Job: a pinion shaft that carries torque from the bottom of a servo's gear room to the top. It sees 0.5 N m at peak and turns at up to 1,180 rpm, greased.

It runs in two bronze bushes with 2.0 mm bores, chamfered 0.2 at the flange. The lower bush's flange face is the datum and the upper one's is at 14.4. Behind the lower one a motor pinion turns, up to -2.4; the hole behind the upper one ends at 16.9.

At 0.2 to 1.8 the shaft carries a 46-tooth wheel, 1.6 wide, which must be fixed to it. At 11.25 to 14.25 it drives a 36-tooth wheel whose axis is 7.05 away: module 0.3, 25°, shifted inward by 0.3 module.

Play here shows at the servo's horn, so keep it small. 1,500 a year.

With 36 teeth on the wheel and 7.05 between axes, the pinion has 11 teeth, shifted outward by 0.3 module. They run the whole 14.3 mm between the bushes, so one hobbing pass makes both the pinion and the seat for the wheel. The 14.4 gap leaves 0.1 of end play.

Torque enters at the bottom and leaves at the top, so the core between is solid. At its 2.73 root diameter, 0.5 N m gives 125 MPa of shear, which is low for case-hardened 16MnCr5.

The bottom 1.75 mm of the teeth is ground to 3.68 across. The wheel is pressed over them against a step, and the teeth drive it.

The journals are ground to 1.99, for 0.01 of play. Their 0.2 root radius sits in the bushes' chamfers and keeps a sharp corner out of the bending zone. They end at -2.0 and 16.6, clear of the motor pinion and of the upper hole's end.

The model, in CadQuery:

```python
"""Second pinion shaft. Origin: the lower end of its teeth, 0.05 above the lower bush's flange face.

The heights in STACKS count from the bottom face of the servo's case; that flange face lies at 32.4 there.
"""

from math import acos, cos, degrees, pi, radians, sin, tan
import cadquery as cq

LEAD_IN = 0.3
MODULE, PINION, PRESSURE_ANGLE, SHIFT, ADDENDUM, BACKLASH = 0.3, 11, 25, 0.3, 0.95, 0.025
ROOT_ROUND, SEAT_ADDENDUM = 0.35, 0.6  # in modules; the second is that of the stub teeth that carry a wheel
PRESS = 0.02
RUN = 0.01  # a ground journal's play
JOURNAL_R = 0.2
SECOND_BUSH_BORE = 2
STACKS = {2: {"wheel": (32.6, 34.2), "pinion": (32.45, 46.75), "ends": (30.4, 49)}}


def polar(r, angle):
    return r * cos(radians(angle)), r * sin(radians(angle))


def teeth(count, tip):
    """An involute gear's outline out to radius `tip`, with a tooth on +x."""
    alpha, pitch = radians(PRESSURE_ANGLE), MODULE * count / 2
    base, root = pitch * cos(alpha), pitch - MODULE * (1.25 - SHIFT)
    neck = root + ROOT_ROUND * MODULE
    thickness = MODULE * (pi / 2 + 2 * SHIFT * tan(alpha)) - BACKLASH
    middle = (base + tip) / 2

    def half(r):
        roll = acos(base / r)
        return degrees(thickness / (2 * pitch) + tan(alpha) - alpha - tan(roll) + roll)

    outline = cq.Workplane("XY").moveTo(*polar(neck, -half(base)))
    for k in range(count):
        turn = 360 * k / count
        outline = (
            outline
            .lineTo(*polar(base, turn - half(base)))
            .threePointArc(polar(middle, turn - half(middle)), polar(tip, turn - half(tip)))
            .threePointArc(polar(tip, turn), polar(tip, turn + half(tip)))
            .threePointArc(polar(middle, turn + half(middle)), polar(base, turn + half(base)))
            .lineTo(*polar(neck, turn + half(base)))
            .threePointArc(polar(root, turn + 180 / count), polar(neck, turn + 360 / count - half(base)))
        )
    return outline.close()


stack = STACKS[2]
low, high = stack["pinion"]
width = high - low
step = stack["wheel"][1] - low  # the wheel stops against it
pinion_tip = MODULE * (PINION / 2 + SHIFT + ADDENDUM)
# Radius to which the pinion's teeth are ground down where the wheel sits.
stub_tip = MODULE * (PINION / 2 + SEAT_ADDENDUM) + PRESS / 2
beyond = pinion_tip + 1
journal = SECOND_BUSH_BORE - RUN

shaft = teeth(PINION, pinion_tip).extrude(width)
stub_cut = (
    cq.Workplane("XZ")
    .polyline([(stub_tip - LEAD_IN / 2, 0), (stub_tip, LEAD_IN), (stub_tip, step), (beyond, step), (beyond, 0)])
    .close()
    .revolve(360, (0, 0, 0), (0, 1, 0))
)
shaft = shaft.cut(stub_cut)

for shoulder, end in zip((0, width), stack["ends"]):
    shaft = shaft.union(
        cq.Workplane("XY", origin=(0, 0, shoulder)).circle(journal / 2).extrude(end - low - shoulder)
    )

rims = (
    shaft.edges("%CIRCLE")
    .filter(lambda e: e.IsClosed() and abs(e.radius() - journal / 2) < 1e-6)
    .sort(lambda e: e.Center().z)
)
shaft = rims[1:-1].fillet(JOURNAL_R)
shaft = shaft.faces("<Z or >Z").edges().chamfer(LEAD_IN)

result = shaft
```
